Job: carry one foot of a side handle by which an underwater vehicle is hauled out of the water.

- Datum: the mid-line of the side rail's outer face, which stands upright. The rail is 20 × 20 mm, its corners bevelled by 1 mm, and takes M5 screws along the middle of its outer and top faces.
- Handle foot: 36 mm along the rail, 26 mm wide, with an M5 screw through its centre.
- The foot's centre lies 23 mm above the datum and 10 mm outward. The handle points outward and up, 50° above level.
- The hand pulls 48 mm out from the foot's face.
- Load: half of a 370 N haul, 185 N level and outward.
- The same part must serve both feet and both sides of the vehicle.
- Water, sun and knocks against a jetty.
- Eight a year.

The hand pulls well above the rail, so tipping decides the shape. The pull acts about 60 mm above the rail's mid-line and tips the wedge about the rail's lower edge: 185 N × 69 mm = 12.8 N m. Two screws in the outer face alone would take about 700 N each. The wedge therefore hooks over the rail's top face with a third screw, and an equal share is then about 450 N.

All three M5 screws clamp 7 mm of plastic, in pockets wide enough for head and key. The outer two are 18 mm apart. The hook over the top is 12 mm thick.

The sloping pad is 36 × 28 mm, of which the rounded long edges leave 25 mm flat across; the 26 mm foot overhangs that by less than half a millimetre a side. It has a 6.4 mm hole for a brass M5 insert. The part is symmetrical along the rail, so one design fits all four places.

It is solid PETG, printed on its side: the layers run from rail to handle, and the pull doesn't peel them apart.

The model, in build123d:

```python
"""Handle wedge."""

from functools import cache
from build123d import *

PORT = -1
STARBOARD = 1
SIDES = (PORT, STARBOARD)
CLEAR = {3: 3.4, 4: 4.5, 5: 5.5}
INSERT_L, INSERT_HOLE = 9.5, 6.4  # M5 heat-set insert, 7.1 over its knurl
HEAD_ROOM = {3: 6.5, 4: 8.5, 5: 10.5}
BREAK = 0.5
RAIL = 20
GRIP = 7  # plastic under each screw head
HANDLE_FOOT = (36, 26)
WEDGE_PAD, WEDGE_LEAN, WEDGE_W, WEDGE_TOE = (0, 23, 10), 50, 36, (-12, 11)
WEDGE_SCREWS, WEDGE_HOOK = 18, (22, -18)
UP, DOWN = (Align.CENTER, Align.CENTER, Align.MIN), (Align.CENTER, Align.CENTER, Align.MAX)
WEDGE_PAD_AT = Pos(WEDGE_PAD) * Rot(-WEDGE_LEAN, 0, 0)
WEDGE_SCREW_AT = [*(Pos(side * WEDGE_SCREWS / 2, 0) for side in SIDES), Pos(0, RAIL / 2, -RAIL / 2) * Rot(-90, 0, 0)]  # two in the rail's outer slot, one in its top slot


def prism(plane, points, length, mode=Mode.ADD, r=0):
    """Extrudes an outline evenly to both sides of its plane."""
    with BuildSketch(plane) as outline:
        Polygon(*points, align=None)
        if r:
            fillet(outline.vertices(), r)
    extrude(outline.sketch, length / 2, both=True, mode=mode)


def sink(d, depth):
    Cylinder(d / 2, depth, align=DOWN, mode=Mode.SUBTRACT)


def screw_seat(d, grip, room=40):
    """A clearance hole under a head that bears here, and room above for the head and its key."""
    sink(CLEAR[d], grip + 1)
    Cylinder(HEAD_ROOM[d] / 2, room, align=UP, mode=Mode.SUBTRACT)


def insert_hole(depth=INSERT_L + 1.5):
    sink(INSERT_HOLE, depth)
    Cone(INSERT_HOLE / 2, INSERT_HOLE / 2 + BREAK, BREAK, align=DOWN, mode=Mode.SUBTRACT)


def pad_ends(pad, width):
    return [((p := (pad * Pos(0, side * width / 2)).position).Y, p.Z) for side in SIDES]


@cache
def make_handle_wedge():
    """Wraps the side rail's upper corner, is screwed to both faces, and leans its handle outward.
    The origin lies on the mid-line of the rail's outer face: x runs along the rail, y up and z outward."""
    outer, inner = pad_ends(WEDGE_PAD_AT, HANDLE_FOOT[1] + 2)
    with BuildPart() as wedge:
        prism(Plane.YZ, [WEDGE_TOE, (WEDGE_TOE[0], 0), (RAIL / 2, 0), (RAIL / 2, WEDGE_HOOK[1]), WEDGE_HOOK, inner, outer], WEDGE_W)
        fillet(wedge.edges().filter_by(Axis.X).filter_by(lambda e: e.center().Z > 1 or e.center().Y > RAIL / 2 + 1), 2)
        with Locations([at * Pos(0, 0, GRIP) for at in WEDGE_SCREW_AT]):
            screw_seat(5, GRIP)
        with Locations(WEDGE_PAD_AT):
            insert_hole()
    return wedge.part


result = make_handle_wedge()
```
